Each side brush of a floor robot has three bristle tufts, and each tuft needs a flexible root that joins it to the hub. Measure from the brush's axis, with z = 0 at the middle of the hub's tongue, 8.3 mm above the floor. The acetal hub is 20 mm across. Its tongue is 4.2 wide and 1.4 thick, ends at radius 16.5, and has an eye 1.8 wide from 11.2 to 15. The straight nylon tuft has the same section, starts at radius 18, and must sweep the floor out to 82. The brush turns at 130 rpm. If a tip catches, the drive can pull with 0.18 N m, or 2.2 N at the tip. Hair, grit and damp are normal. 600,000 a year.

The root must yield when a tuft catches and still hold on to two slippery parts. It is TPE, moulded over both in one shot. TPE doesn't bond to acetal, so it flows through the tongue's eye and locks there like a rivet.

The arm is 3.8 high and narrows to 6 wide at radius 26, which leaves about 1 mm or more of rubber round tongue and tuft. It grips the tuft over 8 mm, but grip alone wouldn't hold it. Once a caught tuft folds back at the root's end, the drive pulls along it with 0.18 / 0.026 = 7 N. In a smooth pocket, shrinkage would press the rubber on with roughly 0.1 MPa, which over 90 mm² and at a damp friction of 0.3 holds only about 3 N. The tuft therefore has an eye too, 1.8 wide from radius 19 to 22 and round at its corners, which the TPE fills like the tongue's. The 7 N shears this plug at both faces of the tuft, 2 × 5.1 = 10 mm² of rubber, with about 0.7 MPa, which TPE bears. The tuft's maker is asked to fuse its inner 5 mm solid, so that the bristles hold together round the eye, and to punch the eye 1 mm from the end.

From radius 18 outward it droops by 15°. A straight tuft would sink 64 × tan 15° = 17 mm by its tip, but the floor is only 8.3 below. The bristles therefore lie bent on the floor and keep touching it as they wear. The inner end follows the hub's round wall.

The model, in CadQuery:

```python
"""Brush arm. Soft root along x from the brush's axis, moulded over a tang of the hub and a tuft, which it aims at the floor; z = 0 is the tang's middle."""

import math
import cadquery as cq

RIB_DRAFT = 0.6


def lean(height, angle=RIB_DRAFT):
    return height * math.tan(math.radians(angle))


BRUSH_HUB_D = 20
BRUSH_Z = 5.5
BRUSH_TOP_Z = 15.8
ARM_R = 26
ARM_W = 6
ARM_H = 3.8
TUFT_W, TUFT_T, TUFT_ROOT_R, DROOP = 4.2, 1.4, 18, 15
TANG_R, TANG_EYE = 16.5, (11.2, 15, 1.8)  # the eye: from, to, width
TUFT_EYE = (19, 22, 1.8)  # likewise, in the tuft's fused inner end
TUFT_Z = BRUSH_Z + 0.9 + ARM_H / 2


def block(x0, x1, width, height):
    """A box from x0 to x1, centred on the x axis."""
    return cq.Workplane("XY", origin=((x0 + x1) / 2, 0, 0)).box(x1 - x0, width, height)


def eye(start, end, w):
    return block(start, end, w, 2 * TUFT_Z).edges("|Z").fillet(0.6)


def brush_hub_body():
    height = BRUSH_TOP_Z - BRUSH_Z
    return cq.Workplane(obj=cq.Solid.makeCone(
        BRUSH_HUB_D / 2, BRUSH_HUB_D / 2 - lean(height), height, pnt=cq.Vector(0, 0, BRUSH_Z)
    ))


def tang():
    """A tongue of the hub; the soft root is moulded through its eye, and so can't slide off."""
    return block(BRUSH_HUB_D / 2 - 1, TANG_R, TUFT_W, TUFT_T).cut(eye(*TANG_EYE))


def drooped(r):
    """How far a brush arm's middle has sunk at r."""
    return -lean(max(r - TUFT_ROOT_R, 0), DROOP)


def drooping(r0, r1, t, width):
    """A strip t thick along a brush arm."""
    line = [(r, drooped(r)) for r in sorted({r0, TUFT_ROOT_R, r1})]
    points = [(r, z - t / 2) for r, z in line] + [(r, z + t / 2) for r, z in line[::-1]]
    return cq.Workplane("XZ").polyline(points).close().extrude(width / 2, both=True)


plan = (
    cq.Workplane("XY", origin=(0, 0, -TUFT_Z))
    .polyline([(0, -ARM_W / 2 - 0.4), (ARM_R, -ARM_W / 2), (ARM_R, ARM_W / 2), (0, ARM_W / 2 + 0.4)])
    .close()
    .extrude(TUFT_Z + ARM_H)
)

# the tuft; rubber fills its eye, and so it can't slip out
tuft = drooping(TUFT_ROOT_R, ARM_R, TUFT_T, TUFT_W).cut(eye(*TUFT_EYE))

result = (
    drooping(0, ARM_R, ARM_H, 2 * ARM_W)
    .intersect(plan)
    .cut(brush_hub_body().translate((0, 0, -TUFT_Z)))
    .cut(tang())
    .cut(tuft)
)
```
